This part holds the shoulder servo of a small desktop robot arm on its turntable disc; 2,000 are needed a year. Measured from the disc's top face at its turning axis, the shoulder axis lies 17.5 mm up. The servo is 39 mm between its side faces and 20 high, and reaches 10 mm ahead of the axis and 30 behind. On the axis each side has a round boss, 13 mm across and 3.25 proud. Each side also has four M2 threads, 11 and 27 mm behind the axis and 7.5 above and below it. The disc offers M3 threads at ±5.5 mm, 8 ahead, and at ±12.5, 22 behind. A screw head of 7.5 mm must pass at the disc's centre, and a lead bush with a 13 mm flange sits 19 mm behind it. Horns 20 mm across turn beside the servo, from 23 mm off the middle outward. The servo stalls at 2.45 N m and must lift out upward.

The servo has threads on both sides and must come out upward, so a U open at the top fits. I fold it from 2 mm 5052 sheet, laser-cut, over a mandrel as wide as the servo. It is 39.1 mm inside; the screws draw in the last 0.1. Outside it is 43.1, which stays clear of the turning horns.

Each wall has an open saddle of 6.55 mm radius, in which a boss rests, so the bosses locate the axis while the screws go in. Eight M2 screws take the torque. They sit 11 mm from the middle of their pattern, so stall puts 2450 / (8 × 11) = 28 N on each.

The floor is 2 mm thick and the servo's underside is 7.5 mm up. That leaves 5.5 mm for the M3 heads and the lead. The floor has an 8 mm hole for the centre screw and a 14 mm hole round the bush's flange.

CAD program (CadQuery, mm):

```python
"""Cradle."""

import math

import cadquery as cq

SHOULDER_Z = 96.5
SHEET = 2
THICK = 3
CLEAR = {2: 2.2, 2.5: 2.7, 3: 3.3, 4: 4.3}
WALL_PLAY = 0.1  # of the servo between the cradle's walls, until the screws draw them in
HORN_ACCESS = 8
BOSS_D = 13
SHOULDER_CASE = 39
CRADLE_SCREWS = [(y, z) for z in (-7.5, 7.5) for y in (11, 27)]  # from the shoulder's axis
CUP_H = 5
PLATE_TOP = CUP_H + THICK
POST_LONG = 40
POST_SHORT = 15
TURN_BEARING = (75, 95, 10)  # 6815
SERVO_PLATE_Z = PLATE_TOP + POST_LONG
LOWER_RING_Z = SERVO_PLATE_Z + SHEET + POST_SHORT
BEARING_Z = LOWER_RING_Z + SHEET
UPPER_RING_Z = BEARING_Z + TURN_BEARING[2]
CRADLE_Z = UPPER_RING_Z + SHEET
LEAD_HOLE = 11
DISC_LEAD = (0, 19)
CRADLE_FRONT, CRADLE_BACK, CRADLE_LOW, CRADLE_HIGH = -13, 30, 7, 27.5
SADDLE_R, SADDLE_FRONT, SADDLE_TOP = BOSS_D / 2 + 0.05, -5.5, 12  # the servo's two bosses lie in it
CRADLE_HOLES = [(s * x, y) for x, y in ((5.5, -8), (12.5, 22)) for s in (-1, 1)]


def folded(width, length, height, t):
    """A sheet folded up at both sides, from the width between the middles of its walls."""
    outer = (
        cq.Workplane("XY")
        .box(width + t, length, height, centered=(True, True, False))
        .edges("|Y and <Z")
        .fillet(2 * t)
    )
    inner = (
        cq.Workplane("XY", origin=(0, 0, t))
        .box(width - t, length + 2, height, centered=(True, True, False))
        .edges("|Y and <Z")
        .fillet(t)
    )
    return outer.cut(inner)


x, axis = (SHOULDER_CASE + WALL_PLAY + SHEET) / 2, SHOULDER_Z - CRADLE_Z
saddle_edge = -math.sqrt(SADDLE_R**2 - (axis - SADDLE_TOP) ** 2)

side = (
    cq.Workplane("YZ")
    .moveTo(CRADLE_FRONT, 0)
    .lineTo(CRADLE_BACK, 0)
    .lineTo(CRADLE_BACK, CRADLE_HIGH)
    .lineTo(SADDLE_R, CRADLE_HIGH)
    .lineTo(SADDLE_R, axis)
    .threePointArc((0, axis - SADDLE_R), (saddle_edge, SADDLE_TOP))
    .lineTo(SADDLE_FRONT, SADDLE_TOP)
    .lineTo(SADDLE_FRONT, CRADLE_LOW)
    .lineTo(CRADLE_FRONT, CRADLE_LOW)
    .close()
    .extrude(SHOULDER_CASE, both=True)
    .edges("|X")
    .filter(lambda e: e.Center().z > 1 and e.Center().y < SADDLE_FRONT + 0.1 or e.Center().z > axis + 1)
    .fillet(1.5)
)
screws = (
    cq.Workplane("YZ", origin=(0, 0, axis))
    .pushPoints(CRADLE_SCREWS)
    .circle(CLEAR[2] / 2)
    .extrude(SHOULDER_CASE, both=True)
)
holes = (
    cq.Workplane("XY")
    .circle(HORN_ACCESS / 2)
    .pushPoints([DISC_LEAD])
    .circle(LEAD_HOLE / 2 + 1.5)
    .pushPoints(CRADLE_HOLES)
    .circle(CLEAR[3] / 2)
    .extrude(2 * CRADLE_HIGH, both=True)
)

cradle = folded(2 * x, 2 * CRADLE_BACK, CRADLE_HIGH, SHEET).intersect(side).cut(screws).cut(holes)

result = cradle
```
